Two of these levers hold a robot's front bumper out and tell a microswitch when it is touched, so we need 100,000 a year.

The lever turns on a fixed plastic post, 4.6 mm across at the top and 4.73 at the foot, with 6.2 mm between its shoulder and the screw head above. From the post's axis, with x along the lever and y forward:

- A compression spring, 5 mm outside and 4.2 mm inside, pushes forward with 1.9 N at x 29. Its front end is at y −1.5.
- The bumper's inner wall has a radius of 161.8 mm about the point x −31, y −139. The lever must meet it near x 48. It moves straight back by 4 mm, and then meets its own stop.
- The switch's lever waits at x 21, y −1.6, and needs 0.3 N.

Expect dust and no grease.

A lever that slides on a post and on a bumper without grease calls for acetal, and the volume for moulding.

The bar is 3 mm thick and 6 mm high. The bumper has its own stop, so the lever sees little more than the spring: about 1.2 N × 19 mm over a section modulus of 9 mm³ is 2.5 MPa at rest, and not much more at full travel. The height of 6 mm leaves 0.2 mm of play under the screw head and keeps the lever from tilting.

The bore is 4.95 mm at mid-height and opens slightly to both faces, so the lever parts through its middle and turns freely on the tapered post. A hub of 8.4 mm leaves 1.7 mm of wall round it.

The tip is a 4.6 mm round, because the contact slides along the curved wall during the 4.8 degrees of swing. A tapered peg stands 3 mm out of the back and keeps the spring in place.

CAD program (FreeCAD, mm):

```python
"""Bumper arm."""

import math
import FreeCAD as App
import Part
from FreeCAD import Vector

DRAFT = 0.6
SMALL = 2.2  # thread-forming screws
BOSS = {SMALL: 4.6}
FEELER = (31, 139)
FEELER_L = 47.2
FEELER_SPRING_X = 60

HALF = 3  # the arm reaches this far above and below its widest section, at z = 0
DRAW = HALF * math.tan(math.radians(DRAFT))


def bar(length, y0, y1, angle=0):
    """A bar along x, true to size at z = 0, drawn in by the draft upwards and downwards, then turned about z."""
    points = [
        Vector(0, y0, 0),
        Vector(0, y0 + DRAW, -HALF),
        Vector(0, y1 - DRAW, -HALF),
        Vector(0, y1, 0),
        Vector(0, y1 - DRAW, HALF),
        Vector(0, y0 + DRAW, HALF),
    ]
    solid = Part.Face(Part.makePolygon(points + points[:1])).extrude(Vector(length, 0, 0))
    solid.rotate(Vector(0, 0, 0), Vector(0, 0, 1), angle)
    return solid


def disc(r, x, draw):
    """A round about (x, 0), of radius r at z = 0 and r + draw at the top and bottom."""
    upper = Part.makeCone(r, r + draw, HALF)
    lower = Part.makeCone(r + draw, r, HALF, Vector(0, 0, -HALF))
    solid = upper.fuse(lower)
    solid.rotate(Vector(0, 0, 0), Vector(0, 0, 1), 180 if x else 0)  # seam inside the arm
    solid.translate(Vector(x, 0, 0))
    return solid


# flanks tangent to circles of radius 4.2 at x = 0 and 1.5 at x = 8
lean = math.asin((4.2 - 1.5) / 8)
flank_l = 8 * math.cos(lean)

# peg for the spring
peg = Part.makeCone(
    3.6 / 2,
    3.6 / 2 - 4.5 * math.tan(math.radians(3)),
    4.5,
    Vector(FEELER_SPRING_X - FEELER[0], 0, 0),
    Vector(0, -1, 0),
)

arm = disc(4.2, 0, -DRAW).multiFuse([
    bar(flank_l, 2, 4.2, -math.degrees(lean)),
    bar(flank_l, -4.2, -2, math.degrees(lean)),
    bar(FEELER_L, -1.5, 1.5),
    disc(4.6 / 2, FEELER_L + 0.2, -DRAW),
    peg,
])
arm = arm.cut(disc((BOSS[SMALL] + 0.35) / 2, 0, DRAW))

result = arm.removeSplitter()
Part.show(result)
```
